- Outer shell of a toy's right-hand gearbox; it carries the output shaft's outer bearing.
- Datum, in mm: the output axis; heights outward from the vehicle's middle; y up, x forward.
- The case it closes ends at height 34. Its outline wraps circles of radius 16.5 at (0, 0), 14.6 at (11.4, 13.6) and 14.4 at (-1, 22.5).
- Case screw holes for 2.6 x 12: (12.9, 32.6), (-14.9, 12.4), (19.6, -2.5).
- Two ears screw the case to the chassis. They stand out from its side, up to height 34: one at y 12 to 15.5, out to x 35.6, the other at y 0 to 3.5, out to x -24.8. The case's moulding gate is at (0, -16.5).
- Output shaft: 8 across, 1,125 rpm, with a collar up to height 38.3. Its inner support is at height 23.
- Intermediate gear at (11.4, 13.6): top at 37.7, on a fixed 2 mm pin that ends at 40.8.
- The chassis wall starts at about 43.7, with a notch of radius 6.1 round the shaft. The wheel hub begins at 50.
- Landing load: 327 N on the shaft at height 67.5.
- Greased; dust outside. 100,000 a year.

The bearing decides the material. With 327 N at height 67.5 and the inner support at 23, the cover's bore carries about 327 x 44.5 / 19 = 770 N. Over 8 x 7.5 mm that is 13 MPa, a short shock that PA6 stands. PA6 also runs well on a greased shaft, so no separate bush is needed.

The cover is injection moulded with 1.5 mm walls and is flat at height 40. A nose round the shaft goes on, through the chassis notch, to 46. It is 11.6 mm across at its foot and gives the bore its length. The bore is 8.3 mm, drafted half a degree.

A second boss holds the pin's end in a blind hole. Inside, its foot stops the intermediate gear with 0.3 mm of play.

A skirt 1.6 mm deep fits round the case with 0.08 mm to spare. It lines the bearing up before the three screws are driven.

The screw posts narrow outward by 1 degree, to leave the mould's cavity. Those at (-14.9, 12.4) and (19.6, -2.5) also stand partly inside the cover, where the same lean would catch the core: an undercut of 0.08 mm over the 4.5 mm of depth. So their inner sides lean the other way, from 5.8 mm across at height 34 to 6 mm at the roof.

CAD program (build123d, mm):

```python
"""Right gearbox cover."""

import math
from build123d import *

CLEAR_D = 3
BOSS_D = 5.4
LEAD_IN = 0.5
END_PLAY = 0.3
MODULE_1, PINION_TEETH, CLUSTER_TEETH = 0.5, 13, 48
MODULE_2, SMALL_TEETH, OUTPUT_TEETH = 0.6, 13, 46
SPLIT_Z = 34
COVER_Z = 40
CASE_WALL = 1.5
CASE_RADII = (16.5, 14.6, 14.4)  # round output, cluster and motor
EAR_R = 17.2
CLUSTER_Z = (26.6, 30.6, 37.7)
BEARING_END = 46
SHAFT_D = 8
GEAR_PIN_D, GEAR_PIN_L, GEAR_PIN_Z = 2, 18, 22.8
MOUNT_Z, MOUNT_T = 30.5, 3.5
UNITS = {-1: dict(motor=(-31.5, 8), ears=60, lug=(11.7, 14), mounts=[(-50.6, 7), (21.4, 0)]),  # left: motor low and ahead
         1: dict(motor=(-1, 22.5), ears=36, lug=(19.6, -2.5), mounts=[(32.2, 12), (-21.4, 0)])}  # right: motor above the axle


def polar(r, angle, about=(0, 0)):
    return about[0] + r * math.cos(math.radians(angle)), about[1] + r * math.sin(math.radians(angle))


def corners(points):
    """Each corner with its radius and the directions in and out."""
    spots = [Vector(p[0], p[1]) for p in points]
    for k, p in enumerate(points):
        yield spots[k], (p[2] if len(p) > 2 else 0), (spots[k] - spots[k - 1]).normalized(), (spots[(k + 1) % len(spots)] - spots[k]).normalized()


def grown(points, by):
    """The outline moved outward."""
    hand = math.copysign(1, sum(a[0] * b[1] - a[1] * b[0] for a, b in zip(points, [*points[1:], points[0]])))
    out = []
    for at, r, a, b in corners(points):
        to = at + Vector(a.Y + b.Y, -a.X - b.X) * (hand * by / (1 + a.dot(b)))
        out.append((to.X, to.Y, r and max(r + by * math.copysign(1, hand * a.cross(b).Z), 0.4)))
    return out


def outline(points):
    """A closed wire through corners (x, y) or (x, y, radius)."""
    ends, edges = [], []
    for at, r, a, b in corners(points):
        turn = math.acos(max(-1, min(1, a.dot(b))))
        reach = r * math.tan(turn / 2)
        ends.append((at - a * reach, at + (b - a).normalized() * (r / math.cos(turn / 2) - r) if reach else None, at + b * reach))
    for (start, middle, end), after in zip(ends, [*ends[1:], ends[0]]):
        if middle is not None:
            edges.append(Edge.make_three_point_arc(start, middle, end))
        edges.append(Edge.make_line(end, after[0]))
    return Wire(edges)


def looped(circles, grow=0):
    """The wire that runs anticlockwise round circles (x, y, r) and along their tangents."""
    leaves = [math.degrees(math.atan2(b[1] - a[1], b[0] - a[0]) - math.acos((a[2] - b[2]) / math.dist(a[:2], b[:2]))) for a, b in zip(circles, [*circles[1:], circles[0]])]
    edges = []
    for k, (c, after) in enumerate(zip(circles, [*circles[1:], circles[0]])):
        sweep = (leaves[k] - leaves[k - 1]) % 360
        edges.append(Edge.make_three_point_arc(*(polar(c[2] + grow, leaves[k - 1] + sweep * t, c) for t in (0, 0.5, 1))))
        edges.append(Edge.make_line(polar(c[2] + grow, leaves[k], c), polar(after[2] + grow, leaves[k], after)))
    return Wire(edges)


def block(shape, z0, z1, lean=1, grow=0, plane=Plane.XY):
    """An outline at z0, extruded to z1 with its sides leaning in by the draft angle."""
    way = plane.z_dir * math.copysign(1, z1 - z0)
    with BuildPart() as feature:
        with BuildSketch(plane.offset(z0)):
            add(Face(shape if isinstance(shape, Wire) else outline(grown(shape, grow))))
        extrude(amount=abs(z1 - z0), dir=way)
        if lean:
            draft([f for f in feature.faces() if abs(f.normal_at().dot(way)) < 0.5], Plane(plane.offset(z0).origin, z_dir=way), lean)
    return feature.solid()


def peg(at, d, z0, z1, lean=0.5, plane=Plane.XY):
    """A round boss or core pin: d across at z0, tapering toward z1."""
    foot = Plane(plane.from_local_coords((at[0], at[1], z0)), z_dir=plane.z_dir * (z1 - z0))
    high = abs(z1 - z0)
    return Solid.make_cone(d / 2, d / 2 - high * math.tan(math.radians(lean)), high, foot) if lean else Solid.make_cylinder(d / 2, high, foot)


def lead_in(at, d, z, way, size=LEAD_IN, plane=Plane.XY):
    """The chamfer at the mouth of a hole that runs from z in this direction."""
    return peg(at, d + 2 * size + 0.2, z - way * 0.1, z + way * (size + 0.2), 45, plane)


def cluster_at(side):
    """The cluster's pin lies at its two centre distances from the axle and the motor."""
    motor = UNITS[side]["motor"]
    first, second, span = MODULE_1 * (PINION_TEETH + CLUSTER_TEETH) / 2, MODULE_2 * (SMALL_TEETH + OUTPUT_TEETH) / 2, math.hypot(*motor)
    return polar(second, math.degrees(math.atan2(motor[1], motor[0]) - math.acos((second**2 + span**2 - first**2) / (2 * second * span))))


def case_outline(side, grow=0):
    spots = [(0, 0), cluster_at(side), UNITS[side]["motor"]]
    return looped([(*p, r) for p, r in zip(spots, CASE_RADII)], grow)


def columns(side):
    unit = UNITS[side]
    return [polar(EAR_R, unit["ears"] + a, unit["motor"]) for a in (0, 180)]


def mount_ear(side, at, grow=0):
    """A flat ear that is screwed down to the chassis."""
    way = math.copysign(1, at[0])
    plan = [(at[0] - way * 8, MOUNT_Z - 4.4), (at[0] + way * 3.2, MOUNT_Z - 3.2, 3), (at[0] + way * 3.4, SPLIT_Z + grow), (at[0] - way * 8, SPLIT_Z + grow)]
    return block(plan, -at[1] + grow, -at[1] - MOUNT_T - grow, 0, plane=Plane.XZ)


side = 1

unit, roof = UNITS[side], COVER_Z - CASE_WALL
lugs = [*columns(side), unit["lug"]]
with BuildPart() as cover:
    add(block(case_outline(side), SPLIT_Z, COVER_Z, 1))
    fillet(cover.edges().group_by(Axis.Z)[-1], 1.5)
    add(block(case_outline(side, 1.2), SPLIT_Z + 1.4, SPLIT_Z, 0))
    with BuildPart():  # skirt that centres it on the case
        add(block(case_outline(side, 1.2), SPLIT_Z, SPLIT_Z - 1.6, 0))
        add(block(case_outline(side, 0.08), SPLIT_Z, SPLIT_Z - 2, -3), mode=Mode.SUBTRACT)
        add([peg(p, BOSS_D + 3, SPLIT_Z, SPLIT_Z - 2, 0) for p in lugs] + [mount_ear(side, at, 0.4) for at in unit["mounts"]], mode=Mode.SUBTRACT)
        add(peg((0, -CASE_RADII[0]), 5, SPLIT_Z, SPLIT_Z - 2, 0), mode=Mode.SUBTRACT)  # clears the case's gate
    add([peg(p, BOSS_D + 0.4, SPLIT_Z, COVER_Z, 1) for p in lugs])
    with BuildPart(mode=Mode.SUBTRACT):  # the room inside, where the posts widen toward the roof to let the core out
        add(block(case_outline(side, -CASE_WALL), SPLIT_Z, roof, 1))
        add([peg(p, BOSS_D + 0.4, SPLIT_Z, COVER_Z, -1) for p in lugs], mode=Mode.SUBTRACT)
    add([peg((0, 0), SHAFT_D + 3.6, COVER_Z, BEARING_END, 1), peg(cluster_at(side), 5, COVER_Z, GEAR_PIN_Z + GEAR_PIN_L + 1.9, 2)])
    add(peg(cluster_at(side), 4.6, roof, CLUSTER_Z[2] + END_PLAY, 3))  # thrust boss of the cluster
    add(peg((0, 0), SHAFT_D + 0.3, roof - 1, BEARING_END + 1, 0.5), mode=Mode.SUBTRACT)
    add(peg(cluster_at(side), GEAR_PIN_D + 0.02, roof - 1, GEAR_PIN_Z + GEAR_PIN_L + 0.7, 0), mode=Mode.SUBTRACT)
    add([lead_in((0, 0), SHAFT_D + 0.3, roof, 1, 0.4), lead_in(cluster_at(side), GEAR_PIN_D, CLUSTER_Z[2] + END_PLAY, 1)], mode=Mode.SUBTRACT)
    add([peg(p, CLEAR_D, SPLIT_Z - 1, COVER_Z + 1, 0.5) for p in lugs], mode=Mode.SUBTRACT)

result = cover.part
```
